Between two gearbox plates 31.45 mm apart, this frame spaces the plates, joins a robot's two decks and passes on up to 195 N of handle pull; one is made a year. From the wheel axis at the inner plate (x rearward, y up, z outward, mm), the plates span x −44 to 86.5 and the decks lie at y −24.2 and 79.3; M5 bolts pass at (−36, 62), (79, 62), (79, −15), (44, −15) and 4 mm dowels at (79, 8), (−25, 61); handle M4 screws enter from above at x −26 and 76, z 9 and 24, and deck M4 screws from below at x −26, 10, 53, 70 with z 6.55, and x −37.5, 53 with z 23.05. Gears 64.3 across turn at (0, 0), z 17 to 28.5, and (25.2, 31.1), z 3 to 14, with a 20.8 pinion at (65.2, 31.1); they need cover above and behind, and greasing from the rear.

Printed PETG suits one intricate frame a year. It is printed standing on its inner face, so the handle's vertical pull runs along the layers and not across them. Four handle inserts share 195 N, about 49 N each, in 9 mm deep holes.

Pillars stand where bolts, dowels and screws pass, and the space between them stays open for the gears. A 3 mm roof clears the upper gear by 1.7 mm, and a 7 mm wall closes the back. The front is left open.

Along the lower deck a sill 9 mm high holds the screw inserts. It is only 13 mm wide, so it ends 4 mm short of the output gear. A foot across the front carries the front outer deck screw, and a rear pillar takes the other.

The dowel holes are reamed to 4.02 mm, because they line up the two plates' bearings. Grease enters through a 5 mm hole in the rear pillar, level with the wheel axis. Two pillars are hollowed from the outer side.

The model, in OpenSCAD:

```openscad
// Left housing. Frame between motor plate and upright, shut above and behind; its pillars carry the handle and the decks.

$fn = 96;

EPS = 0.01;
SIDES = [-1, 1];
CLEAR_M5 = 5.5;
INSERT_D = 5;  // hole for an M4 heat-set insert
INSERT_L = 6;  // length of the M4 heat-set inserts
INSERT_ROOM = 3;  // hole beyond an insert
LOW_Z = 52;  // upper face of the lower deck, above the floor
DECK_GAP = 103.5;  // clear gap
UNDER_Z = LOW_Z + DECK_GAP;
WHEEL_D = 152.4;
AXLE_Z = WHEEL_D / 2;
PLATE_X = [-44, 86.5];
PLATE_Y = [LOW_Z - AXLE_Z, UNDER_Z - AXLE_Z];
MOTOR_Y = 89.95;
MOTOR_PLATE_T = 7;
UPRIGHT_Y = 128.4;
MOTOR_PLATE_Y = [-21, 67.9];
HOUSING_Y = MOTOR_Y + MOTOR_PLATE_T;
HOUSING_D = UPRIGHT_Y - HOUSING_Y;
PILLARS = [  // x, x, y, y
    [PLATE_X[0], -19, 56, PLATE_Y[1]],
    [71, PLATE_X[1], 56, PLATE_Y[1]],
    [38, PLATE_X[1], PLATE_Y[0], -9],
    [74, PLATE_X[1], PLATE_Y[0], 13]
];
HOUSING_ROOF = 3;  // wall above the gears
HOUSING_BACK = 7;  // wall behind the gears
HOUSING_POCKETS = [[-42, -31.5, 68, 77, 2], [58.5, 73.5, -22, -11, 13]];  // in two pillars: x, x, y, y, floor
SILL_H = 9;  // along the lower deck, beside the output gear
SILL_W = 13;
SILL_FOOT = 13;  // the foot runs across ahead of the output gear
UPRIGHT_BOLTS = [[-36, 62], [79, 62], [79, -15], [44, -15]];
DOWELS = [[79, 8], [-25, 61]];
DOWEL_SLIP = 4.02;
GEAR_PLANE_Y = 120;  // distance from the robot's middle
SILL_Y = 103.5;
// x, distance from the robot's middle
SKID_SCREWS = [[-26, SILL_Y], [10, SILL_Y]];
COVER_SCREWS = [[-37.5, GEAR_PLANE_Y], [53, GEAR_PLANE_Y]];
YOKE_SCREWS = [[53, SILL_Y], [70, SILL_Y]];
SILL_SCREWS = concat(SKID_SCREWS, COVER_SCREWS, YOKE_SCREWS);
HANDLE_X = 25;
HANDLE_Y = 113.5;
FOOT_SCREWS = [for (a = SIDES, b = SIDES) [a * 51, b * 7.5]];

// Rotations that point a hole's axis from +z along another direction
UP = [0, 0, 0];
DOWN = [180, 0, 0];
TO_BACK_Y = [90, 0, 0];  // -y
TO_FRONT_Y = [-90, 0, 0];  // +y
TO_BACK_X = [0, -90, 0];  // -x

// A box between its faces.
module block(x0, x1, y0, y1, z0, z1) {
    translate([x0, y0, z0])
        cube([x1 - x0, y1 - y0, z1 - z0]);
}

// A round hole from a point along a direction.
module bore(d, depth, at, along) {
    translate(at) rotate(along) translate([0, 0, -EPS])
        cylinder(d = d, h = depth + EPS);
}

module insert_hole(at, along) {
    bore(INSERT_D, INSERT_L + INSERT_ROOM, at, along);
}

// A 45 degree chamfer or countersink on the mouth of a hole.
module lead_in(d, at, along, size) {
    translate(at) rotate(along) translate([0, 0, -EPS])
        cylinder(r1 = d / 2 + size + EPS, r2 = d / 2 - EPS, h = size + 2 * EPS);
}

module dowel_holes(d, depth) {
    for (place = DOWELS) {
        bore(d, depth + EPS, [place[0], place[1], 0], UP);
        lead_in(d, [place[0], place[1], 0], UP, 0.3);
        lead_in(d, [place[0], place[1], depth], DOWN, 0.3);
    }
}

module frame() {
    sill = PLATE_Y[0] + SILL_H;
    for (p = PILLARS)
        block(p[0], p[1], p[2], p[3], 0, HOUSING_D);
    block(PLATE_X[0], PLATE_X[1], MOTOR_PLATE_Y[1] - HOUSING_ROOF, MOTOR_PLATE_Y[1], 0, HOUSING_D);
    block(PLATE_X[1] - HOUSING_BACK, PLATE_X[1], PLATE_Y[0], PLATE_Y[1], 0, HOUSING_D);
    block(PLATE_X[0], PLATE_X[1], PLATE_Y[0], sill, 0, SILL_W);
    block(PLATE_X[0], PLATE_X[0] + SILL_FOOT, PLATE_Y[0], sill, 0, HOUSING_D);
}

module housing() {
    difference() {
        frame();
        for (p = HOUSING_POCKETS)
            block(p[0], p[1], p[2], p[3], p[4], HOUSING_D + EPS);
        for (p = UPRIGHT_BOLTS)
            bore(CLEAR_M5, HOUSING_D + EPS, [p[0], p[1], 0], UP);
        dowel_holes(DOWEL_SLIP, HOUSING_D);
        for (p = FOOT_SCREWS)
            insert_hole([HANDLE_X + p[0], PLATE_Y[1], HANDLE_Y + p[1] - HOUSING_Y], TO_BACK_Y);
        for (p = SILL_SCREWS)
            bore(INSERT_D, INSERT_L + 1.5, [p[0], PLATE_Y[0], p[1] - HOUSING_Y], TO_FRONT_Y);
        // takes an M4 insert, through which the gears are greased
        bore(INSERT_D, PLATE_X[1] - PILLARS[3][0] + EPS, [PLATE_X[1], 0, GEAR_PLANE_Y - HOUSING_Y], TO_BACK_X);
    }
}

housing();
```
